- Joins two PVC tubes, 110 mm outside, that butt end to end, and must free the joint without moving either.
- Datum: tube axis and the plane of the joint.
- Two M8 bolts, 71 mm from the axis and 33 mm above and below the joint, draw it tight through a pair of flat bars. The bars cover 60 to 82 mm from the axis and 53 mm each way from the joint.
- Each bolt pulls with 500 N.
- At half of the joints, a housing closes the space 55 mm below.
- The air under a falling carrier pushes the tubes apart with about 39 N.
- At the other half, a ring antenna closes the space 61 mm above, and static from the tubes must reach an earth lead on one of the bolts.
- 480 a year; in plain view.

A split metal band grips both tubes, conducts, and slides along one tube to clear the joint once its bolts are slack. I use 1 mm 304 sheet: laser cut, the flanges folded first, then the band rolled and polished.

The band is 110 mm tall, so each tube gets 55 mm. Its flanges stand 4 mm apart. Closing that gap takes 4 / π = 1.3 mm off the diameter, enough for the tubes' tolerance. Each flange is flat from 57 to 84 mm from the axis, so the 22 mm bars lie fully on it, and has two 9 mm holes. Where flange meets band the inner radius is 1.5 mm.

The two bolts put at most 1,000 N into the band, only 1,000 / (110 × 1) = 9 MPa. But they pull 14 mm outside the fold, and bend the sheet there with 1,000 × 14 / (110 × 1² / 6) = 760 MPa, where 304 yields at about 210 MPa. So the flanges lean together for good at the first tightening, at worst by 4° each, when their outer edges meet. These edges then take part of the pull, and the band keeps 1,000 × 13 / 28.5 = 456 N. At a friction of 0.2 it grips with 2π × 456 × 0.2 = 570 N, about 290 N on each tube, against 39 N. That is enough, so I accept the lean.

The model, in build123d:

```python
"""Sleeve. A split band round the 110 system tube; its two flanges point to +x. z = 0 is its lower edge, 55 below the joint."""

import math
from build123d import *

Y = Vector(0, 1, 0)
Z = Vector(0, 0, 1)
CUT = Mode.SUBTRACT
TUBE_D = 110
SLEEVE_H, SLEEVE_T, SLEEVE_GAP, SLEEVE_REACH = 110, 1, 4, 84
SLEEVE_BOLT_X, SLEEVE_BOLTS_Z = 71, (22, 88)
CLEAR = {3: 3.4, 4: 4.5, 5: 5.5, 6: 6.6, 8: 9, 10: 10.5}
PANELS = []
BENDS = []


def prism(sketch, plane, length, mode=Mode.ADD):
    extrude(plane * sketch, length, dir=plane.z_dir, mode=mode)


def panel(plane, sketch, t):
    """A flat of a sheet-metal piece, with its underside on the plane."""
    prism(sketch, plane, t)
    PANELS.append((plane, sketch, t))


def bend(plane, a, b, angle, t, r):
    """Bends the sheet at its edge a-b, upward for a positive angle. Gives the plane of the flange, which lies left of a-b: x along the edge, y away from it."""
    start, end = plane.from_local_coords(a), plane.from_local_coords(b)
    way, up = (end - start).normalized(), plane.z_dir
    hinge = Axis(start + up * (t + r if angle > 0 else -r), way if angle > 0 else -way)
    revolve(Face(Wire.make_polygon([start, end, end + up * t, start + up * t])), hinge, abs(angle))
    turn = lambda v: v.rotate(Axis((0, 0, 0), hinge.direction), abs(angle))
    flange = Plane(hinge.position + turn(start - hinge.position), x_dir=way, z_dir=turn(up))
    BENDS.append((plane, a, b, angle, r, flange))
    return flange


def strip(width, length, holes=(), d=0):
    """A rectangular flat from the origin, with holes."""
    with BuildSketch() as flat:
        Rectangle(width, length, align=Align.MIN)
        if holes:
            with Locations(*holes):
                Circle(d / 2, mode=CUT)
    return flat.sketch


t, r, land, bore = SLEEVE_T, 1.5, 1.5, TUBE_D / 2
turn = math.acos((SLEEVE_GAP / 2 + r + t) / math.hypot(bore + r + t, land)) - math.atan2(land, bore + r + t)
root = (bore + r + t) * math.sin(turn) + land * math.cos(turn)
turn, leg = math.degrees(turn), SLEEVE_REACH - root
onward = lambda plane, y, angle, radius: bend(plane, (0, y), (SLEEVE_H, y), angle, t, radius)
front = Plane((SLEEVE_REACH, -SLEEVE_GAP / 2, 0), x_dir=Z, z_dir=-Y)
with BuildPart() as sleeve:
    panel(front, strip(SLEEVE_H, leg, [(z, SLEEVE_REACH - SLEEVE_BOLT_X) for z in SLEEVE_BOLTS_Z], CLEAR[8]), t)
    first = onward(front, leg, turn, r)
    panel(first, strip(SLEEVE_H, land), t)
    second = onward(first, land, -180 - 2 * turn, bore)
    panel(second, strip(SLEEVE_H, land), t)
    rear = onward(second, land, turn, r)
    panel(rear, strip(SLEEVE_H, leg, [(z, SLEEVE_BOLT_X - root) for z in SLEEVE_BOLTS_Z], CLEAR[8]), t)

result = sleeve.part
```
